- Job: tie together the upper ends of four pivot posts in a small folding drone, and carry its WiFi module.
- Datum: craft's centre on the ground, y toward the tail, z up, mm.
- Posts: at (±16.5, ±18.7), 2.92 across at the top, ending at z 22. Screws 1.4 x 6, heads 2.7 x 1.16, enter them from above.
- Arms turn on the posts underneath: hub top z 21.1 to radius 2.15; the rest of the root reaches z 21.4, radius 4.1. They must stay free when the screws are tight.
- Two motor leads, 0.45 each, rise beside every post and pass inward.
- WiFi module: 13 x 22, central, 0.7 W, needs air on both faces; its underside is at z 24.3.
- Canopy pins, 1.6 across, come down at (6, -14.5) and (-6, 14.5).
- Propellers sweep above z 27.
- Landing shocks reach it through the posts.
- 200,000 a year.

The screws must clamp this piece to the posts and not to the arms. Under each lug a boss takes 0.8 mm of the post in a socket whose ceiling sits on the post's top. The boss ends at z 21.2, which leaves 0.1 mm over the arm's hub.

I injection mould it in ABS as a hollow, domed deck with 0.9 mm walls. The hollow underside gives the motor leads their way from post to middle without a cover of their own. Each screw head sits in a 3 mm recess, 0.3 mm below the surface, with 0.8 mm of plastic under it.

Two overlapping windows, 9 x 31 and 14 x 17 mm, leave the WiFi module only its four corners to rest on, about 2 x 2.5 mm each, so air reaches its underside. The pin holes are about 2 mm wide. Everything draws up or down, so the mould needs no slides.

CAD program (CadQuery, mm):

```python
"""Frame."""

import math
import cadquery as cq

PIVOT_X, PIVOT_Y = 16.5, 18.7
OPEN = 22                         # an open arm points this far toward its end of the body
WALL = 0.9
DECK = 21.5
PINS = [(6, -14.5), (-6, 14.5)]
PIN_D = 1.6
SLACK = 0.15                      # all round each of the canopy's pins
LUG_R, LUG_FLARE, LUG_TOP = 4.2, 18, 24.3
LUG_DOME = [(0, 0, 0), (0.45, 0.25, 2), (0.8, 1, 7), (1, 2.2, 13)]   # share of the height, inset, loss of flare
FRAME_HALF, FRAME_END = 9, 19.5   # deck between the lugs
FRAME_WINDOWS = [(9, 31, 3), (14, 17, 1.5)]       # the WiFi module rests on its corners only, with air on both faces
CLEAR_D = 1.6
RECESS_D = 3
RECESS_LIP = 0.3
SCREW_SEAT = 22.8
POST_D = 3
POST_TOP = 22
POST_TAPER = 0.04
PLAY = 0.1
BOSS_D, BOSS_BOTTOM = 4.6, 21.2   # the frame's boss takes the top of the post


def polar(r, angle, centre=(0, 0)):
    return centre[0] + r * math.cos(math.radians(angle)), centre[1] + r * math.sin(math.radians(angle))


def turned(*profile):
    """A piece of revolution from (radius, height) corners."""
    return cq.Workplane("XZ").polyline(profile).close().revolve(360, (0, 0, 0), (0, 1, 0))


def at_lugs(part):
    """The part on each of the four pivots."""
    return (
        cq.Workplane("XY")
        .rarray(2 * PIVOT_X, 2 * PIVOT_Y, 2, 2)
        .eachpoint(lambda place: part.val().moved(place))
    )


def right_bend(corner, before, after, radius):
    """Start, middle and end of the arc that rounds a right turn between two headings."""
    half = math.radians(before - after) / 2
    reach = radius * math.tan(half)
    return (
        polar(-reach, before, corner),
        polar(radius / math.cos(half) - radius, (before + after) / 2 - 90, corner),
        polar(reach, after, corner),
    )


def lug_outline(z, grow=0.0, flare=LUG_FLARE):
    """The four lugs and the deck between them."""
    x, y = FRAME_HALF + grow, FRAME_END + grow
    mid_side, tip, end_side = (polar(LUG_R + grow, a, (PIVOT_X, PIVOT_Y)) for a in (OPEN + flare - 90, OPEN, OPEN + 90))
    waist = (x, mid_side[1] - (mid_side[0] - x) * math.tan(math.radians(OPEN + flare)))
    neck = (end_side[0] - (end_side[1] - y) / math.tan(math.radians(OPEN)), y)
    quarter = [
        right_bend(waist, 90, OPEN + flare, 2.5 - grow),
        (mid_side, tip, end_side),
        right_bend(neck, 180 + OPEN, 180, 2.5 - grow),
    ]

    # anticlockwise through the quarters, every other one mirrored and run backwards
    arcs = []
    for sx, sy in [(1, 1), (-1, 1), (-1, -1), (1, -1)]:
        step = sx * sy
        for arc in quarter[::step]:
            arcs.append([(sx * px, sy * py) for px, py in arc[::step]])

    outline = cq.Workplane("XY", origin=(0, 0, z)).moveTo(*arcs[-1][2])
    for start, middle, end in arcs:
        outline = outline.lineTo(*start).threePointArc(middle, end)
    return outline.wire().val()


def frame_body(grow=0.0):
    """The frame's domed outside, grown or shrunk all round."""
    sections = [
        lug_outline(
            DECK + share * (LUG_TOP + grow - DECK),
            grow - inset * (1 + min(grow, 0) / 4),
            LUG_FLARE - loss,
        )
        for share, inset, loss in LUG_DOME
    ]
    return cq.Workplane(obj=cq.Solid.makeLoft(sections))


def frame_room():
    """The frame's hollow underside."""
    return frame_body(-WALL)


def frame_bosses():
    """A boss under each lug, with a socket that seats on the post."""
    socket = POST_D / 2 - POST_TAPER + PLAY / 2
    return at_lugs(turned(
        (socket + 0.2, BOSS_BOTTOM),
        (BOSS_D / 2 - 0.05, BOSS_BOTTOM),
        (BOSS_D / 2, LUG_TOP - 0.7),
        (0, LUG_TOP - 0.7),
        (0, POST_TOP),
        (socket, POST_TOP),
        (socket + 0.01, BOSS_BOTTOM + 0.2),
    ))


def screw_holes():
    lip = RECESS_D / 2 + 0.08
    return at_lugs(turned(
        (0, POST_TOP),
        (CLEAR_D / 2, POST_TOP),
        (CLEAR_D / 2, SCREW_SEAT),
        (RECESS_D / 2, SCREW_SEAT),
        (lip, LUG_TOP - RECESS_LIP),
        (lip + RECESS_LIP + 0.5, LUG_TOP + 0.5),
        (0, LUG_TOP + 0.5),
    ))


frame = frame_body().cut(frame_room()).union(frame_bosses()).cut(screw_holes())

# the window, and holes for the canopy's pins
window_plane = cq.Plane(origin=(0, 0, LUG_TOP - WALL - 0.5))
for width, length, corner in FRAME_WINDOWS:
    window = cq.Sketch().rect(width, length).vertices().fillet(corner)
    frame = frame.cut(cq.Workplane(window_plane).placeSketch(window).extrude(WALL + 0.8, taper=-3))
frame = frame.cut(
    cq.Workplane(window_plane).pushPoints(PINS).circle(PIN_D / 2 + SLACK).extrude(WALL + 0.8, taper=-3)
)

result = frame
```
